Each side of a juicer has a toggle clamp for the lid, and this part is its backbone. It slides 4 mm up and down outside the flat steel skin. Positions are height from the link's pivot and distance out from the skin, with the clamp shut.
- Pivot: a 3 mm rivet, 8.3 mm out.
- Guides behind the wall take 2.9 mm screws at -36, -27 and +52; their faces stand 0.2 mm out.
- Link's lower pin, 3 mm: at -19.8, 5.5 mm out, and it spans your full width.
- Hook pin, 3 mm: at +79.5, 5.4 mm out. On opening it must be guided to +88.7, 10.5 mm out, and stop there.
- Lid's ledge: 10.6 mm wide, which the hook pin reaches across. The lid's side bulges 0.8 mm beyond the skin above +73.

The pivot carries 44 N upward. Juice splashes it. Two per machine, 200,000 a year.

Pivot and hook pin both need support on two sides, and the guides need a flat back. A U folded from 1 mm stainless strip gives all three, and a progressive die makes it complete.

It is 14.2 mm wide, so the cheeks pass the 10.6 mm ledge with 0.8 mm each side. The web ends at +63, below the lid. Above that only the cheeks go on, set 2.3 mm off the skin to clear the lid's bulge.

A slanted slot, 3.2 mm wide, guides the hook pin up and out, away from the ledge. Its upper end is the clamp's open stop.

Below the pivot the cheeks drop to 3.8 mm out. The link's lower pin comes in to 4 mm there, so taller cheeks would stop the clamp from shutting.

At the pivot each cheek takes 22 N on 3 mm2, about 7 MPa, so 1 mm is ample.

The part in CadQuery (millimetres):

```python
"""Clamp bracket."""

from math import atan2, cos, degrees, hypot, radians, sin, sqrt
import cadquery as cq

STRAP_T = 1
EYE_R = 3.3
PIN_HOLE = 3.2
PIVOT_Z = 145
PIVOT_OUT = 8.3
BRACKET_W = 14.2
BRACKET_L = 63
BRACKET_FOOT = 103
LOW_CHEEK = 3.8
LINK_L = 20
LINK_PAST = 8
LINK_OPEN = 70
HOOK_Z = 224.5
HOOK_OUT = 5.4
HOOK_CLEAR = 10.5
KNEE_Z, KNEE_OUT = PIVOT_Z - LINK_L * cos(radians(LINK_PAST)), PIVOT_OUT - LINK_L * sin(radians(LINK_PAST))
REACH, SWING = hypot(HOOK_Z - KNEE_Z, HOOK_OUT - KNEE_OUT), radians(LINK_OPEN - LINK_PAST)
HOOK_LIFT = PIVOT_Z - LINK_L * cos(SWING) + sqrt(REACH ** 2 - (PIVOT_OUT + LINK_L * sin(SWING) - HOOK_CLEAR) ** 2) - HOOK_Z
SLIDE_GAP = 0.2
SLIDER_SCREWS = (109, 118)
BUSH_Z = 197
BRACKET_SCREWS = (*SLIDER_SCREWS, BUSH_Z)

CHEEK_TOP, CHEEK_OUT, CHEEK_IN, CHEEK_FOOT = HOOK_Z + HOOK_LIFT + 3.2 - PIVOT_Z, HOOK_CLEAR + 3, SLIDE_GAP + 2 * STRAP_T + 0.1, BRACKET_FOOT - PIVOT_Z
# A corner's third number rounds it
BRACKET_CHEEK = ((CHEEK_FOOT, 0), (CHEEK_FOOT, LOW_CHEEK), (-EYE_R, LOW_CHEEK, 1), (-EYE_R, PIVOT_OUT + EYE_R, 3), (30, PIVOT_OUT + EYE_R), (BRACKET_L, CHEEK_OUT),
                 (CHEEK_TOP, CHEEK_OUT, 3), (CHEEK_TOP, CHEEK_IN, 3), (BRACKET_L, CHEEK_IN), (BRACKET_L, 0))
HOOK_WAY = cq.Vector(HOOK_LIFT, HOOK_CLEAR - HOOK_OUT)
HOOK_SLOT = (cq.Vector(HOOK_Z - PIVOT_Z, HOOK_OUT) - HOOK_WAY.normalized() * 0.4,
             cq.Vector(HOOK_Z - PIVOT_Z, HOOK_OUT) + HOOK_WAY - HOOK_WAY.normalized() * 0.1)


def block(w, z0, r):
    """A full-length block from z0 to the cheeks' top, its lower long edges rounded."""
    return (
        cq.Workplane("XY", origin=(0, CHEEK_FOOT, z0))
        .box(w, CHEEK_TOP - CHEEK_FOOT, CHEEK_OUT - z0, centered=(True, False, False))
        .edges("|Y and <Z")
        .fillet(r)
    )


# A bent U with its web at the slide and its legs reaching out
channel = block(BRACKET_W, SLIDE_GAP, 2 * STRAP_T).cut(
    block(BRACKET_W - 2 * STRAP_T, SLIDE_GAP + STRAP_T, STRAP_T)
)

side = cq.Workplane("YZ", origin=(-BRACKET_W, 0, 0))
cheek = side.polyline([c[:2] for c in BRACKET_CHEEK]).close().extrude(2 * BRACKET_W)
for c in BRACKET_CHEEK:
    if len(c) > 2:
        cheek = cheek.edges(cq.selectors.NearestToPointSelector((0, c[0], c[1]))).fillet(c[2])

# The slot swings the rising hook pin clear of the lid's ledge
slot_mid = (HOOK_SLOT[0] + HOOK_SLOT[1]) * 0.5
slot_run = HOOK_SLOT[1] - HOOK_SLOT[0]
pins = (
    cq.Workplane("YZ", origin=(-BRACKET_W, 0, 0))
    .moveTo(0, PIVOT_OUT)
    .circle(PIN_HOLE / 2)
    .moveTo(slot_mid.x, slot_mid.y)
    .slot2D(slot_run.Length + PIN_HOLE, PIN_HOLE, degrees(atan2(slot_run.y, slot_run.x)))
    .extrude(2 * BRACKET_W)
)

screws = (
    cq.Workplane("XY")
    .pushPoints([(0, z - PIVOT_Z) for z in BRACKET_SCREWS])
    .circle(PIN_HOLE / 2)
    .extrude(2 * STRAP_T)
)

result = channel.intersect(cheek).cut(pins).cut(screws)
```
